Water collects in a stainless steel 304 pan on the cabinet side of our air conditioner and has to leave on the outdoor side. You are designing the rigid outlet between the pan and a drain hose.

Take the centre of the pan's outlet hole, at the floor's upper face, as zero, with y outwards and z up.

The hole is 10.1 mm in a 1 mm floor, and the joint must be watertight for life. The outlet must not hold water back in the pan. The partition leans 11° from upright, its top outwards. Its opening is centred at y 31.2, z -34, square to the sheet, and holds a rubber grommet of 9 mm bore that must seal on the part. The grommet ends 4 mm behind the partition's cabinet-side face.

Beyond it comes a silicone hose of 9.5 mm bore, held by a spring clip 8 mm wide. The unit may hang 3° out of level. Only gravity moves the water. One per unit, 3,000 a year.

Gravity is all there is, so the outlet has no level stretch and no step at its mouth. It is one bent tube of stainless steel 304, the pan's own metal, so it can be welded in and passivated with it.

The tube is 10 mm outside with a 1 mm wall, which leaves an 8 mm bore. It fits the 10.1 mm hole, stretches the 9 mm grommet by 1 mm and the 9.5 mm hose by 0.5 mm, so one diameter serves all three.

The mouth is flush with the floor's upper face; a standing edge would hold water back. From there the tube drops, turns 79° at an 18 mm radius and crosses the partition squarely. That gives the second leg an 11° fall, and 8° is left if the unit leans 3° the wrong way.

The bend ends about 17 mm before the partition, so the grommet grips straight tube. The end stands 24 mm behind the cabinet-side face, which gives hose and clip 20 mm beyond the grommet.

The part in OpenSCAD (millimetres):

```openscad
// Drain spigot, drawn where it sits in the unit, z up and y outwards:
// the centre of the pan's outlet hole, at the floor's upper face, is at x 160, y 18, z 218.

$fn = 96;

SHEET = 1.0;
WALL_Y = 99;
KNEE_Z = 440;
SLOPE_ANGLE = 11;
PAN_FLOOR = 217;
DRAIN_X = 160;
DRAIN_Y = 18;
DRAIN_Z = 184;
SPIGOT = 10;
SPIGOT_WALL = 1;
SPIGOT_BEND = 18;  // bend radius
SPIGOT_END = 24;
eps = 0.1;

function wall_y(z) = WALL_Y - (KNEE_Z - z) * tan(SLOPE_ANGLE);

// The height at this y of a drain's axis, which crosses the slope squarely.
function on_drain(y) = DRAIN_Z - (y - wall_y(DRAIN_Z)) * tan(SLOPE_ANGLE);

mouth = PAN_FLOOR + SHEET;
turn = 90 - SLOPE_ANGLE;
tangent = SPIGOT_BEND * tan(turn / 2);  // from the corner to either end of the bend
bend_y = DRAIN_Y + SPIGOT_BEND;
bend_z = on_drain(DRAIN_Y) + tangent;
upper_leg = mouth - bend_z;
lower_leg = (wall_y(DRAIN_Z) - DRAIN_Y) / cos(SLOPE_ANGLE) + SPIGOT_END - tangent;

// A round bar along the spigot's run, longer by over at both ends.
module bent_rod(d, over = 0) {
    n = $fn;
    steps = 24;

    // each section: angle round the bend, distance along the tangent there
    sections = concat(
        [[0, -upper_leg - over]],
        [for (i = [0:steps]) [turn * i / steps, 0]],
        [[turn, lower_leg + over]]
    );
    last = len(sections) - 1;

    points = [
        for (s = sections, j = [0:n - 1])
            let (a = 360 * j / n, r = SPIGOT_BEND + d / 2 * cos(a))
                [DRAIN_X + d / 2 * sin(a),
                 bend_y - r * cos(s[0]) + s[1] * sin(s[0]),
                 bend_z - r * sin(s[0]) - s[1] * cos(s[0])]
    ];
    sides = [
        for (i = [0:last - 1], j = [0:n - 1])
            let (k = (j + 1) % n)
                [i * n + j, i * n + k, (i + 1) * n + k, (i + 1) * n + j]
    ];
    ends = [
        [for (j = [0:n - 1]) n - 1 - j],
        [for (j = [0:n - 1]) last * n + j]
    ];
    polyhedron(points = points, faces = concat(sides, ends), convexity = 4);
}

module bent_pipe(d, wall) {
    difference() {
        bent_rod(d);
        bent_rod(d - 2 * wall, eps);
    }
}

bent_pipe(SPIGOT, SPIGOT_WALL);
```
